This is the top face of a warehouse cart's body, round an open load bay. 200 a year.

Origin: cart centre, at the part's underside. x is across, y to the rear.

- It closes walls whose outer faces lie at x = ±250 mm. Front and rear are bowed to a 900 mm radius and reach y = ±380 mm; the corners have a 40 mm radius.
- 20 mm square tubes lie below, centred at x = ±198 and y = ±295 mm.
- The bay's liner is 366 × 566 mm outside. Its rubber seals reach 2.4 mm further out. Along the sides they need an upright face from 7 to 17 mm below the origin; at the ends they press on the tubes.
- A stop button with a 40 mm head stands below the top at y = −342 mm, in a pocket 68 mm wide that ends at y = −308 mm.
- A 26 mm pull knob at x = −125, y = 333 mm must be reached by fingers; it stands in a cup 87 × 47 mm inside.
- People lean on it with 300 N. Hands touch its edges.

The tubes carry a person's weight, so the rim itself can be 1.2 mm DC01. It spans about 40 mm between tube and side wall, and at most 74 mm at the bowed ends.

The bay opening is 370 × 570 mm, which leaves 2 mm round the liner; the seals close that gap with 0.4 mm of squeeze. Along both sides the sheet is folded down into a lip 20 mm deep overall, which gives the seals their upright face. The ends need no lip, because the tubes there are flush with the opening.

At the front a notch 68 mm wide and 72 mm deep leaves the stop button open from above. At the rear an 82 × 42 mm window with rounded corners frames the knob: 28 mm for fingers on two sides, and smaller than the cup below.

The outline is laser-cut to the walls' outer faces and welded. The top edges get a 0.3 mm break, brushed on before folding, since the sheet is too large to tumble. The lower edges of the window and of both lips get the same break, because no weld covers them: the window's stands free 2.5 mm inside the cup's walls, where fingers rub on it as they pull the knob.

The part in build123d (millimetres):

```python
"""Top rim. The top, open over the bay, with a lip turned down along each side of it, a notch for the stop button and a window over the brake release."""

import math
from build123d import *

SIDES = (1, -1)  # +x, -x; the cart drives toward -y
WIDTH = 500
LENGTH = 760
SKIN, PANEL = 1.2, 1.5  # outer sheet, inner sheet
EDGE_BREAK = 0.3  # brushed onto the free edges of sheet that is too large to tumble
BOW_R, BOW_ANGLE, CORNER_R = 900, 14, 40  # the rear is bowed like the front
SEAM_Y = 290  # butt welds between the walls below; the rim is cut in one piece
CORNER_X = WIDTH / 2 - CORNER_R
LAND = (CORNER_X - (BOW_R - CORNER_R) * math.sin(math.radians(BOW_ANGLE))) / math.cos(math.radians(BOW_ANGLE))  # a flat between bow and corner
BOW_Y = BOW_R - LENGTH / 2
CORNER_Y = BOW_Y - (BOW_R - CORNER_R) * math.cos(math.radians(BOW_ANGLE)) + LAND * math.sin(math.radians(BOW_ANGLE))
BAY_W, BAY_L, RIM_LIP = 370, 570, 8
RIM_LAP = 12
NOTCH_W = 68
NOTCH_DEPTH = 72
RELEASE_X = -125
RELEASE_Y = 333
CUP_WINDOW = (82, 42)
UP = (0, 0, 1)


def folded(plane, t, r, *points):
    """The section of sheet t thick that lies left of a line with sharp corners, bent to an inside radius r."""
    line = [Vector(*p) for p in points]
    left = [Vector(0, 0, 1).cross(b - a).normalized() for a, b in zip(line, line[1:])]
    other = [line[0] + left[0] * t, *(p + (a + b) * t / (1 + a.dot(b)) for p, a, b in zip(line[1:], left, left[1:])), line[-1] + left[-1] * t]
    with BuildSketch(plane) as sketch:
        Polygon(*[(p.X, p.Y) for p in line + other[::-1]], align=None)
        for p, q, a, b in zip(line[1:], other[1:], left, left[1:]):
            for corner, radius in zip((p, q) if a.cross(b).Z > 0 else (q, p), (r + t, r)):
                fillet(sketch.vertices().sort_by_distance(corner)[0], radius)
    return sketch.sketch


def wall(edge, out, t, r, height):
    """The section of a wall folded from a flat on z = 0 to t. edge lies under its outer face; it rises to z = height, or hangs to it."""
    plane = Plane(edge, x_dir=out, z_dir=Vector(out).cross(Vector(UP)))
    start = -(r + t + 1)
    return folded(plane, t, r, (start, 0), (0, 0), (0, height)) if height > 0 else folded(plane, t, r, (start, 0), (-t, 0), (-t, height))


def cut_edges(part, t):
    """Where the two sides of a sheet t thick meet its narrow cut faces."""
    cuts, sides = set(), set()
    for face in part.faces():
        edges = face.edges()
        (cuts if face.area < 0.6 * t * sum(edge.length for edge in edges) else sides).update(edges)
    return part.edges().filter_by(lambda edge: edge in cuts and edge in sides)


def nose_line(inset):
    """The plan of one end of the shell from seam to seam, inset from its outer face."""
    a = math.radians(BOW_ANGLE)
    out, along = Vector(math.sin(a), -math.cos(a)), Vector(math.cos(a), math.sin(a))
    bow_end = Vector(0, BOW_Y) + out * (BOW_R - inset)
    right = [bow_end, bow_end + along * LAND, Vector(WIDTH / 2 - inset, CORNER_Y), Vector(WIDTH / 2 - inset, -SEAM_Y)]
    points = [Vector(-p.X, p.Y) for p in right[::-1]] + right
    with BuildLine() as line:
        for start, end, radius in zip(points, points[1:], (0, CORNER_R, 0, BOW_R, 0, CORNER_R, 0)):
            if radius:
                RadiusArc(start, end, inset - radius)
            else:
                Line(start, end)
    return line.edges()


def free_below(edge):
    """True of an edge of the window, or a lower edge of a lip: no weld covers these."""
    x, y, z = edge.center()
    in_window = abs(x - RELEASE_X) < CUP_WINDOW[0] / 2 + 1 and abs(y - RELEASE_Y) < CUP_WINDOW[1] / 2 + 1
    return in_window or z < SKIN - RIM_LIP - RIM_LAP + 0.1


brushed = True

bend = 2 * SKIN
with BuildPart() as part:
    with BuildSketch():
        with BuildLine():
            add(nose_line(0))
            mirror(about=Plane.XZ)
            for s in SIDES:
                Line((s * WIDTH / 2, -SEAM_Y), (s * WIDTH / 2, SEAM_Y))
        make_face()
        Rectangle(BAY_W + 2 * bend + 2, BAY_L, mode=Mode.SUBTRACT)
        with Locations((0, -LENGTH / 2)):
            Rectangle(NOTCH_W, 2 * NOTCH_DEPTH, mode=Mode.SUBTRACT)
        with Locations((RELEASE_X, RELEASE_Y)):
            RectangleRounded(*CUP_WINDOW, 10, mode=Mode.SUBTRACT)
    extrude(amount=SKIN)
    for s in SIDES:
        extrude(wall((s * BAY_W / 2, 0, 0), (-s, 0, 0), SKIN, SKIN, SKIN - RIM_LIP - RIM_LAP), BAY_L / 2 - PANEL, both=True)
    if brushed:  # top edges, and the free lower ones of window and lips; the rest of the underside is welded, and the corner seam is dressed to the same break
        top = part.faces().sort_by(Axis.Z)[-1]
        chamfer(cut_edges(part, SKIN).filter_by(lambda edge: edge in top.edges() or free_below(edge)), EDGE_BREAK)

result = part.part
```
